The unpowered front axle of a toy locomotive needs wheels that steer it along block track. All distances are in mm from the vehicle's centreline.
- Axle: steel rod, 3 across, 48 long, turning with both wheels; its axis is 16 above the running strip.
- Bearing: its outer faces are at 12.5. The axle wants about 0.8 of end float in all.
- Track: ribbed strip from 16 to 26.6. The guide rail's face leans from 16 at strip level to 14.6 at 6 above it.
- Wheel well: from 16 to 28.4, radius 16.6.
- Load: up to 140 N on one wheel when a child leans on a corner of the nose.
- Quantity: 200 a year, for indoor use.

With the axle 16 mm above the strip, the tread is 32 mm across. The wheel is 9.8 mm wide with its outer face at 27, so it stands well on the strip. Its inner edge is coned, 2 mm high over 1 mm of width, and slides along the leaning guide rail instead of catching on it.

I print it in PLA on its outer face. The hub tapers as it grows and needs no support. It ends 0.4 mm short of the bearing, which gives 0.8 mm of float over both wheels.

A press fit in PLA creeps loose, so the rod is glued into a 3.1 mm bore, drilled true after printing. The bore is 11.1 mm deep and blind: 3 mm of wheel hides the rod's end and sets how far it goes in. Six 3.6 mm holes run through the disc.

CAD program (build123d, mm):

```python
"""Front wheel. Outer face on z = 0. The inner edge is coned to steer along the guide rail."""

import math
from build123d import *

UP = (0, 0, 1)
DOWN = (0, 0, -1)
CUT = Mode.SUBTRACT
LEAD_IN = 0.4
WHEEL_D, WHEEL_W, WHEEL_X = 32, 9.8, 27  # tread, its width and the outer face
AXLE_L = 48
AXLE_SEAT = 3.1
END_FLOAT = 0.8
HUB_D = 10
CONE = (2, 1)  # height and width of the guiding cone at the inner edge of all wheels
SPOKE_HOLE_D, SPOKE_HOLE_R, SPOKE_HOLES = 3.6, 8.2, 6
BOX_W = 18.8
FRAME_X = (BOX_W / 2 + 0.1, 12.5)  # inner and outer face of the two chassis frames that the axle runs in; the outer one is the bearing's face


def peg(d, at, way, length, mode=Mode.ADD):
    """A cylinder from a point along a direction."""
    with Locations(Plane(origin=at, z_dir=way)):
        Cylinder(d / 2, length, align=(Align.CENTER, Align.CENTER, Align.MIN), mode=mode)


def bore(d, at, way, depth, lead_in=LEAD_IN):
    """A hole with a chamfered mouth."""
    peg(d, at, way, depth, CUT)
    with Locations(Plane(origin=at, z_dir=way)):
        Cone(d / 2 + lead_in, d / 2, lead_in, align=(Align.CENTER, Align.CENTER, Align.MIN), mode=CUT)


def outline(plane, points, r=0, corners=None):
    """A polygon on a plane, with all or some corners rounded."""
    with BuildSketch() as sketch:
        with BuildLine():
            Polyline(*points, close=True)
        make_face()
        if r:
            fillet([v for v in sketch.vertices() if any(math.dist((v.X, v.Y), p) < 1e-6 for p in corners or points)], r)
    return plane * sketch.sketch


def spoke_holes():
    with BuildSketch() as sketch:
        with PolarLocations(SPOKE_HOLE_R, SPOKE_HOLES, start_angle=180 / SPOKE_HOLES):
            Circle(SPOKE_HOLE_D / 2)
    return sketch.sketch


hub, r = WHEEL_X - FRAME_X[1] - END_FLOAT / 2, WHEEL_D / 2
with BuildPart() as part:
    section = [(0, 0), (r - LEAD_IN, 0), (r, LEAD_IN), (r, WHEEL_W - CONE[1]), (r - CONE[0], WHEEL_W), (HUB_D / 2 + 1, WHEEL_W), (HUB_D / 2 - 1.5, hub), (0, hub)]
    revolve(outline(Plane.XZ, section), Axis.Z)
    extrude(spoke_holes(), hub, dir=UP, mode=CUT)
    bore(AXLE_SEAT, (0, 0, hub), DOWN, hub - WHEEL_X + AXLE_L / 2)

result = part.part
```
